To measure thyroid uptake, a seated patient sets the chin on a robot's deck and holds the neck still before a counter, pressing down with up to 100 N. The deck's top is the datum for heights, its front wall, taken 138 mm below the top, for depth. That wall is 3 mm thick, leans back by 1° and meets the top in a 7 mm radius. The counter looks forward through the wall 24 mm below the top, in the deck's middle, and needs a 16 mm filter window ahead of it; the wall has 4 mm holes 44 mm to either side, 37 mm below the top. A switch panel begins 78 mm below the top, and an arm sleeve 91 mm to the left. Skin and disinfectant touch the part. The ward's order is 50 a year.

The load acts close to the deck's front edge, so the rest hooks over it. A flange over the deck's top reaches 70 mm back from the wall's datum; it takes the 100 N, while two tapping screws from inside only hold the part on. For this it lies on the deck without play: 3.5 mm screws in the wall's 4 mm holes let the rest sink by only 0.25 mm, so with a gap of 0.3 mm under the flange the screws would take the load first. The rest is pressed down on the deck while they are tightened.

Powder-printed PA12, filled and painted, gives the free shape at 50 a year. The back is cut to the deck's form with 0.3 mm of play on the wall and none on the top.

The chin lies in a hollow of 130 mm radius, 8 mm deep, with 4 mm of nylon left under it. The front stands 26 mm out and narrows toward the neck, so it has no sharp rim. A 16.2 mm hole at the counter's height holds the window in a shallow dish, below the surface that the skin touches. Behind it the block is hollow, with an 8 mm front wall.

CAD program (build123d, mm):

```python
"""Chin rest. z = 0 is the floor and -y points forward: the deck's top lies at z = 923, the depth datum at y = -235."""

import math
from functools import cache
from build123d import *

wall = 3  # thickness of the deck's wall
free_side = 0.3
deck_w, deck_front, deck_rear, deck_top = 590, -235, 215, 923
deck_plan = [(-deck_w / 2, deck_front, 70), (deck_w / 2, deck_front, 70), (deck_w / 2, deck_rear, 100), (-deck_w / 2, deck_rear, 100)]
tub_top, deck_edge = 785, 7
deck_draft = 1
sleeve_x, sleeve_z, trough_r, trough_flare = -187, 923, 94, 14
tray_outline = [(330, 918), (266, 918, 20), (246, 899, 30), (180, 899, 60), (140, deck_top, 50)]
chin_outline = [(-65, 854, 36), (65, 854, 36), (65, 935, 12), (-65, 935, 12)]
chin_out, chin_back, counter_z = 26, -165, 899
ADD, CUT, KEEP = Mode.ADD, Mode.SUBTRACT, Mode.INTERSECT
X, Y, Z = Vector(1, 0, 0), Vector(0, 1, 0), Vector(0, 0, 1)


def outline(corners):
    """A face inside corners (u, v) or (u, v, radius)."""
    ends, edges = [], []
    for k, (u, v, *radius) in enumerate(corners):
        here, r = Vector(u, v), radius[0] if radius else 0
        back, on = ((Vector(*corners[(k + step) % len(corners)][:2]) - here).normalized() for step in (-1, 1))
        half = math.radians(back.get_angle(on)) / 2
        reach = r / math.tan(half)
        ends.append((here + back * reach, here + (back + on).normalized() * r * (1 / math.sin(half) - 1), here + on * reach) if r > 0 else (here,))
    for corner, following in zip(ends, ends[1:] + ends[:1]):
        if len(corner) > 1:
            edges.append(Edge.make_three_point_arc(*corner))
        if (following[0] - corner[-1]).length > 1e-4:
            edges.append(Edge.make_line(corner[-1], following[0]))
    face = Face(Wire(edges))
    return face if face.normal_at().Z > 0 else -face


def inset(corners, by):
    """The same corners, moved inward."""
    moved = []
    for k, (u, v, *radius) in enumerate(corners):
        here = Vector(u, v)
        a, b = (here - Vector(*corners[k - 1][:2])).normalized(), (Vector(*corners[(k + 1) % len(corners)][:2]) - here).normalized()
        p = here + Vector(-a.Y - b.Y, a.X + b.X) * by / (1 + a.dot(b))
        moved.append((p.X, p.Y, *(r - by * math.copysign(1, a.cross(b).Z) for r in radius)))
    return moved


def oblong(u, v, length, width, radius=0):
    return [(u + a * length / 2, v + b * width / 2, radius) for a, b in ((-1, -1), (1, -1), (1, 1), (-1, 1))]


def prism(corners, axis, start, end, mode=ADD):
    """Extrudes an outline along an axis; it lies in y z, x z or x y."""
    plane, way = {"x": (Plane.YZ, X), "y": (Plane.XZ, Y), "z": (Plane.XY, Z)}[axis]
    extrude(Pos(way * start) * (plane * outline(corners)), end - start, dir=way, mode=mode)


def pegs(d, starts, way, length, mode=ADD):
    add([Solid.make_cylinder(d / 2, length, Plane(Vector(start), z_dir=way)) for start in starts], mode=mode)


def holes(d, starts, way, depth):
    pegs(d, starts, way, depth, CUT)


def polar(r, angle):
    return r * math.cos(math.radians(angle)), r * math.sin(math.radians(angle))


@cache
def deck_form(depth=0):
    """The deck with its sleeve trough and its tray: a sharp core, grown to round its edges."""
    flare, floor = math.tan(math.radians(trough_flare)), sleeve_z - trough_r
    foot = trough_r * math.tan(math.radians(45 - trough_flare / 2))
    across = [(-380, 700), (330, 700), *tray_outline, (sleeve_x + foot + trough_r * flare, deck_top, 14), (sleeve_x + foot, floor, trough_r - 0.01),
              (sleeve_x - foot, floor, trough_r - 0.01), (sleeve_x - foot - 200 * flare, floor + 200), (-380, floor + 200)]
    below = 20
    with BuildPart() as form:
        extrude(Pos(0, 0, tub_top - below) * outline(inset(deck_plan, deck_edge - below * math.tan(math.radians(deck_draft)))), 260, taper=deck_draft)
        prism(inset(across, deck_edge), "y", -300, 300, KEEP)
        offset(amount=deck_edge - depth, kind=Kind.ARC)
    return form.solid()


def wall_point(x, y, turn, z, depth=0):
    """A point of the deck's wall over (x, y) of its plan, and the outward normal; turn is 0 in front."""
    out, lean = Vector(*polar(1, turn - 90)), math.radians(deck_draft)
    normal = out * math.cos(lean) + Z * math.sin(lean)
    return Vector(x, y, z) - out * (z - tub_top) * math.tan(lean) - normal * depth, normal


chin_holes = [wall_point(x, deck_front, 0, 886, wall) for x in (-44, 44)]


@cache
def make_chin_rest():
    front = deck_front - chin_out
    face = lambda corners, y: Pos(0, y, 0) * (Plane.XZ * outline(corners))
    pad = [(-46, 871, 20), (46, 871, 20), (46, 924, 4), (-46, 924, 4)]
    with BuildPart() as chin:
        loft([face(pad, front), face(inset(chin_outline, 3), front + 10), face(chin_outline, front + 16)], ruled=True)
        prism(chin_outline, "y", front + 16, deck_front + 12)
        prism([(-65, 915), (65, 915), *chin_outline[2:]], "y", deck_front + 12, chin_back)
        prism([(-70, front - 5), (70, front - 5), (70, chin_back, 40), (-70, chin_back, 40)], "z", 840, 940, KEEP)
        with Locations((0, deck_front + 10, 927 + 130)):
            Sphere(130, rotation=(0, 90, 0), mode=CUT)  # the hollow for the chin
        prism(oblong(0, 890, 70, 46, 12), "y", front + 8, deck_front + 6, CUT)
        add(Pos(0, 0, -free_side) * deck_form(-free_side), mode=CUT)  # play on the wall only: the flange lies on the deck
        loft([face(oblong(0, counter_z, 26, 22, 2), front + 4), face(oblong(0, counter_z, 46, 32, 3), front - 1)], mode=CUT)
        holes(16.2, [(0, front, counter_z)], Y, 10)
        for start, way in chin_holes:
            holes(2.7, [start], way, 14)
    return chin.part


result = make_chin_rest()
```
